In a robot's gripper, each of two jaws hangs on a pair of swinging fingers, with a pair of stays beside them that keeps it upright. Design the jaw's body; 50 are needed a year.

Datum is the fingers' pin, with the object in front.
- Fingers and stays run outside the jaw, their inner faces 64.6 mm apart.
- Both pins are 6 mm and pass right across. The stays' pin lies 18 mm behind the datum and 10 mm above.
- A replaceable steel tip, 4 mm thick with a 3 mm rubber pad, goes on the front. The pad's face must lie 17.7 mm ahead of the datum, where the jaws meet. The tip has three M4 threads, 17 mm above the datum, at the middle and 22 mm to each side.
- Grip is up to 400 N, and may act 64 mm below the datum. It is 400 N with the claw open and 250 N with it shut.
- From the datum the fingers rise 11 degrees off upright, toward the back, with the claw shut, and 53 degrees off upright, toward the front, with it open. The stays run parallel to them.
- Used in rain and mud.

The stays hold the jaw upright by a couple between two pins, so the body's job is to keep those pins parallel and give the tip a flat seat. A solid 6061 block does both at low weight. It is 64 mm wide, which leaves 0.3 mm to the fingers on each side.

With the claw open, 400 N at 64 mm below gives 25.6 N m. The stays' line then passes about 19 mm from the datum, so they carry about 1.4 kN. They load their pin at its ends, so it presses mostly near the mouths of its hole: taken over one diameter at each end, with 1,400 / (2 × 6 × 6) = 19 MPa. The fingers' pin carries about 1.7 kN, which gives 24 MPa. 6061-T6 yields at about 275 MPa, so the holes keep their shape. Bushes would be for wear, but this load comes only once the jaws have closed on the object, when the pins hardly turn, so the aluminium needs none. Both holes are reamed.

The front face lies 10.7 mm ahead of the datum, which puts the pad where it must be. The body is 36 mm deep, so M4 × 40 screws from the back just fill the 4 mm tip without reaching the rubber. The lower back corner is cut away. Milling from bar suits these few; anodising follows.

The part in FreeCAD (millimetres):

```python
"""Jaw. z counts from its pin on the fingers, and y from the plane where the jaws meet: the pin lies at y = 17.8, and the object toward -Y."""

from math import cos, radians, sin
import FreeCAD as App
import Part
from FreeCAD import Vector


def polar(r, angle, centre=(0, 0)):
    return centre[0] + r * cos(radians(angle)), centre[1] + r * sin(radians(angle))


def swung(point, angle, centre=(0, 0)):
    """A point of a frame that stands at centre and is turned by angle."""
    return polar(point[1], angle + 90, polar(point[0], angle, centre))


CLAW_HALF = 32
FINGER_PIVOT = (35, -147)
FINGER_L = 90
FINGER_SHUT = -11
STAY = (18, 10)
FINGER_END = polar(FINGER_L, FINGER_SHUT - 90)
JAW_PIN = swung(FINGER_END, 0, FINGER_PIVOT)
FINGER_PIN_D = 6
PAD_T = 3
TIP_T = 4
JAW_W = 36
JAW_Z = (-9, 22)
JAW_SCREWS = [(x, 17) for x in (-22, 0, 22)]
JAW_FACE = 0.1 + PAD_T + TIP_T

(low, high), back = JAW_Z, JAW_FACE + JAW_W
corners = [(JAW_FACE, low), (JAW_PIN[0] + 8, low), (back, 2), (back, high), (JAW_FACE, high)]
profile = Part.makePolygon([Vector(-CLAW_HALF, y, z) for y, z in corners + corners[:1]])
jaw = Part.Face(profile).extrude(Vector(2 * CLAW_HALF, 0, 0))

rounded = [Vector(0, y, z) for y, z in corners[1:3]]
jaw = jaw.makeFillet(6, [e for e in jaw.Edges if any(e.CenterOfMass.distanceToPoint(c) < 0.01 for c in rounded)])

holes = [
    Part.makeCylinder(FINGER_PIN_D / 2, 2 * CLAW_HALF, Vector(-CLAW_HALF, y, z), Vector(1, 0, 0))
    for y, z in [(JAW_PIN[0], 0), (JAW_PIN[0] + STAY[0], STAY[1])]
]
holes += [Part.makeCylinder(4.5 / 2, JAW_W, Vector(x, JAW_FACE, z), Vector(0, 1, 0)) for x, z in JAW_SCREWS]

result = jaw.cut(holes)
Part.show(result)
```
